Behind the clear visor of a robot's head sits a softly glowing, rounded face. Design that face. Datum: the middle of the frame's flat front.

- The frame has an oval opening 128 mm wide and 156 mm high. The flat seat round it runs out past 140 × 168 mm.
- The visor's inner surface is 63 mm ahead of the seat in the middle.
- A board with LEDs shines from 80 mm behind the seat.
- The face must show a skin tone without paint and pass the light.
- It carries nothing but itself. The visor keeps hands and cloths away.
- 100 a year, with the cheapest possible tool.

Light has to pass through the face, so the colour belongs in the material: tinted PETG sheet, vacuum formed over one simple plug. Since nothing touches it, 1 mm is thick enough, and thin sheet loses less light.

The shape is a cap cut from an ellipsoid with half axes of 70, 84 and 60 mm. A full half would end in upright walls that grip the plug. Cutting it 8 mm above the middle makes the rim lean by about 9 to 11°, so the face lifts off.

That cut leaves a dome 52 mm high, 11 mm clear of the visor in the middle. Its rim measures about 139 × 166 mm. It stands some 5 mm outside the opening all round, on the flat seat, where it is glued and where the opening's edge stays hidden under the dome.

CAD program (build123d, mm):

```python
"""Face insert."""

from build123d import *

FACE = (70, 84, 60)
FACE_WALL = 1
FACE_SUNK = 8  # the face is the top of an ellipsoid, so that its rim has draft


def face_form(depth=0, past=0):
    with BuildPart() as form:
        Sphere(1, rotation=(0, 90, 0))
        scale(by=tuple(size - depth for size in FACE))
        with Locations((0, 0, -FACE_SUNK)):
            add(form.part, mode=Mode.REPLACE)
        split(bisect_by=Plane.XY.offset(-past))
    return form.part


with BuildPart() as face:
    add(face_form())
    add(face_form(FACE_WALL, 1), mode=Mode.SUBTRACT)

result = face.part
```
